Upper case half of a child's infrared remote. x is across, y runs from tail to nose, z is up from the underside.

It closes on the lower half's rim at z 16, whose half width is 15.5 mm at y 0, 26.5 at y 71 and 12.8 at y 107. Sockets in the lower half, 4.45 mm wide and 1.2 mm deep with floors at z 9, lie at (0, 6.2) and (±15.8, 71). 2.2 mm tapping screws come up 5.1 mm through them.

A rubber key mat lies under it. The sheet's top is at z 16.55 and must be held down beside the keys. The keys stand to z 24.4 and travel 0.8 mm. Five of 13.6 x 9 mm sit at x 0, from y 38 at 11.3 mm pitch, the last with a pointed nose. Two of 10.4 x 11.4 mm sit at (±6.4, 23.5). A 3 mm indicator LED stands at (0, 93), and a 5 mm infrared LED looks out of the nose on the rim's plane.

It will be dropped. 100,000 a year.

ABS takes the drops, and moulding gives the faceted shape at no extra cost per piece. A deck at about z 23 runs down the middle, and the top slopes from it to the rim on each side.

The keys sit in a panel sunk to z 22, so they stand 2.4 mm clear and remain 1.6 mm proud when pressed. The deck is 2.2 mm thick, so that about 1.2 mm is left under the sunk panel. Each opening is 0.45 mm larger than its key all round, which keeps the rubber from rubbing.

Two ribs, 54 mm long at x ±9.8, reach down to z 16.55 and hold the mat beside the column of keys. They end at y 33.6, but the sheet runs on to y 15.8, and with them alone it could lift round the two tail keys. Two cross ribs, 0.8 mm thick and 18 mm long, at y 15.9 and y 31.4, also reach down to z 16.55 and hold it there. Three 4.4 mm bosses run down to z 9 and enter the lower half's sockets, so they line up the case as well as taking the screws.

The indicator shows through a 3.4 mm hole. The infrared LED gets half of a 5.2 mm round window in the nose, cut into the rim. The roof's height over the rim at y 107 is 4 mm, which leaves 1.3 mm of plastic over the window at the nose's face. A height of 3 mm would leave only 0.4 mm there, too little for a remote that lands on its nose.

The part in FreeCAD (millimetres):

```python
"""Remote top."""

import math
import FreeCAD as App
import Part
from FreeCAD import Vector

WALL = 1.6
RIB = 1.2
DRAFT = 0.7
CORE_DRAFT = 0.55
SHORT = 6.5
PILOT = 1.7
BOSS = 4.4
RIM_Z = 16
KEY_DECK = 22
REMOTE_RIM = [(15.5, 0, 2.5), (26.5, 71, 9), (12.8, 107, 2)]
REMOTE_ROOF = [(0, 12.5, 2.5), (18, 13, 6.8), (33, 11.5, 7), (71, 11, 7), (100, 8.5, 6.6), (107, 8, 4)]  # Y, half width of the deck, height over the rim
WING, WING_STEP = [(25.6, 60), (23.4, 71, 8), (10.6, 100.3, 2.5)], 0.5  # the right corners of the raised panel on the nose
KEY, KEY_Y, KEY_PITCH, TAIL_KEY, TAIL_KEY_AT = (13.6, 9), 38, 11.3, (10.4, 11.4), (6.4, 23.5)
LAMP_Y = 93
IR_LED_Y = 99
REMOTE_SCREWS = [(0, 6.2), (-15.8, 71), (15.8, 71)]
REMOTE_JOIN = 9
MAT_T = 0.8
KEY_BOARD_TOP = RIM_Z - 0.25


def outline(corners, z, inset=0.0):
    """A closed wire at z through counterclockwise corners (x, y), moved in by inset; (x, y, r) is rounded."""
    points = [Vector(c[0], c[1], z) for c in corners]
    count = len(points)
    bends = []
    for i, c in enumerate(corners):
        p = points[i]
        a = (p - points[i - 1]).normalize()
        b = (points[(i + 1) % count] - p).normalize()
        normals = Vector(-a.y - b.y, a.x + b.x, 0)
        p = p + normals * (inset / (1 + a.dot(b)))
        if len(c) > 2 and c[2]:
            r = c[2] - inset
            half = a.getAngle(b) / 2
            t = r * math.tan(half)
            middle = p + (b - a).normalize() * (r / math.cos(half) - r)
            bends.append((p - a * t, middle, p + b * t))
        else:
            bends.append((p,))
    edges = []
    for i, bend in enumerate(bends):
        if len(bend) == 3:
            edges.append(Part.Arc(*bend).toShape())
        edges.append(Part.LineSegment(bend[-1], bends[(i + 1) % count][0]).toShape())
    return Part.Wire(edges)


def mirrored(*right):
    """Symmetric corners from those of the right half, bottom to top."""
    return [*right, *[(-c[0], *c[1:]) for c in right[::-1]]]


def oblong(w, h, r=0, at=(0, 0)):
    return [(at[0] + x, at[1] + y, r) for x, y in mirrored((w / 2, -h / 2), (w / 2, h / 2))]


def slope(height, draft=DRAFT):
    return abs(height) * math.tan(math.radians(draft))


def prism(corners, z0, z1, draft=DRAFT):
    """The outline at z0, drawn to z1 and narrowing on the way."""
    base = outline(corners, z0)
    if draft:
        return Part.makeLoft([base, outline(corners, z1, slope(z1 - z0, draft))], True, True)
    return Part.Face(base).extrude(Vector(0, 0, z1 - z0))


def cone(d, z0, z1, at=(0, 0), draft=DRAFT):
    """d across at z0, narrowing toward z1."""
    base, axis = Vector(at[0], at[1], z0), Vector(0, 0, 1 if z1 > z0 else -1)
    if draft:
        return Part.makeCone(d / 2, d / 2 - slope(z1 - z0, draft), abs(z1 - z0), base, axis)
    return Part.makeCylinder(d / 2, abs(z1 - z0), base, axis)


def bosses(d, tip, root, places=((0, 0),)):
    """Round bosses, d across at the tip and drafted to the root."""
    return [cone(d, tip, root, at, -DRAFT) for at in places]


def pilots(mouth, floor, places=((0, 0),)):
    """Drafted pilot holes for the tapping screws."""
    return [cone(PILOT + 0.08, mouth, floor, at, CORE_DRAFT) for at in places]


def remote_outline(corners, inset=0.0):
    (x0, y0, r0), (x1, y1, r1), (x2, y2, r2) = corners
    return mirrored((x0 - 0.9 * inset, y0 + inset, max(r0 - inset, 0.8)), (x1 - 1.05 * inset, y1, r1 - inset), (x2 - 0.7 * inset, y2 - inset, max(r2 - inset, 0.8)))


def roof_facets(inset=0.0):
    """The faceted top: a deck down the middle, falling to the rim on each side."""
    (x0, y0, _), (x1, y1, _), (x2, y2, _) = REMOTE_RIM
    wires = []
    for y, deck, high in REMOTE_ROOF:
        rim = x0 + (x1 - x0) * (y - y0) / (y1 - y0) if y <= y1 else x1 + (x2 - x1) * (y - y1) / (y2 - y1)
        half = [(rim + 1, RIM_Z - 3 - inset), (rim + 1, RIM_Z + 1.4 - 1.15 * inset), (deck - inset / 4, RIM_Z + high - inset)]
        points = [Vector(x, y + (y == y2) - (y == y0), z) for x, z in mirrored(*half)]
        wires.append(Part.makePolygon(points + points[:1]))
    return Part.makeLoft(wires, True, True)


def remote_roof(inset=0.0):
    return roof_facets(inset).common(prism(remote_outline(REMOTE_RIM, inset), RIM_Z - inset / 4, RIM_Z + 9, 4))


def key_outlines(grow=0.0):
    """Five keys in a column, the last with a pointed nose, and two side by side at the tail."""
    w, h, u, v = KEY[0] / 2 + grow, KEY[1] / 2 + grow, TAIL_KEY[0] / 2 + grow, TAIL_KEY[1] / 2 + grow
    column = [oblong(2 * w, 2 * h, 1.3 + grow, (0, KEY_Y + k * KEY_PITCH)) for k in range(4)]
    y = KEY_Y + 4 * KEY_PITCH
    nose = mirrored((w, y - h, 1.3 + grow), (w, y + h - 2, 2), (w - 3.4, y + h + 1, 2))
    tail = [[(s * (TAIL_KEY_AT[0] + x), TAIL_KEY_AT[1] + y, r) for x, y, r in ((-u, -v, 1.4), (u - 1, -v, 3), (u, v - 4, 2), (u - 3.4, v, 2), (-u, v, 1.4))][::s] for s in (-1, 1)]
    return [*column, nose, *tail]


def ir_window():
    return Part.makeCylinder(5.2 / 2, 11, Vector(0, IR_LED_Y + 1, RIM_Z), Vector(0, 1, 0))


w, u = KEY[0] / 2 + 1.4, TAIL_KEY_AT[0] + TAIL_KEY[0] / 2 + 0.9

room = remote_roof(WALL + 0.6)
room = room.cut(bosses(BOSS, KEY_BOARD_TOP - 2, RIM_Z + 9, REMOTE_SCREWS))
room = room.cut([prism(oblong(RIB, 54, 0, (s * (KEY[0] / 2 + 3), KEY_Y + 2 * KEY_PITCH)), KEY_BOARD_TOP + MAT_T, RIM_Z + 9, -DRAFT) for s in (-1, 1)])  # they press the mat
room = room.cut([prism(oblong(18, 0.8, 0, (0, y)), KEY_BOARD_TOP + MAT_T, RIM_Z + 9, -DRAFT) for y in (15.9, 31.4)])  # and these press it before and behind the tail keys

top = remote_roof().cut(room)
top = top.fuse([cone(BOSS + 0.05, RIM_Z, REMOTE_JOIN, at) for at in REMOTE_SCREWS]).removeSplitter()
tail, nose = TAIL_KEY_AT[1], KEY_Y + 4 * KEY_PITCH
top = top.cut(prism(mirrored((u - 1, tail - 6.8, 3), (u, tail + 3), (w, tail + 8.6), (w, nose + 3), (w - 4, nose + 6.4), (1.1, nose + 6.4), (1.1, WING[-1][1] + 0.6)), KEY_DECK, KEY_DECK + 3, -25))
border = Part.makeBox(60, 110 - WING[0][1], 9, Vector(-30, WING[0][1], RIM_Z)).cut(prism(mirrored(*WING), RIM_Z, RIM_Z + 9, 0))
top = top.cut(border.cut(roof_facets().translated(Vector(0, 0, -WING_STEP))))
top = top.cut(cone(6, KEY_DECK, KEY_DECK + 3, (0, LAMP_Y), 0))
top = top.cut([prism(key, RIM_Z + 2.5, KEY_DECK + 1, 0) for key in key_outlines(0.45)])
top = top.cut(cone(3.4, RIM_Z, KEY_DECK, (0, LAMP_Y), 0))
top = top.cut(pilots(REMOTE_JOIN, REMOTE_JOIN + SHORT, REMOTE_SCREWS))
top = top.cut(ir_window())

result = top.removeSplitter()
Part.show(result)
```
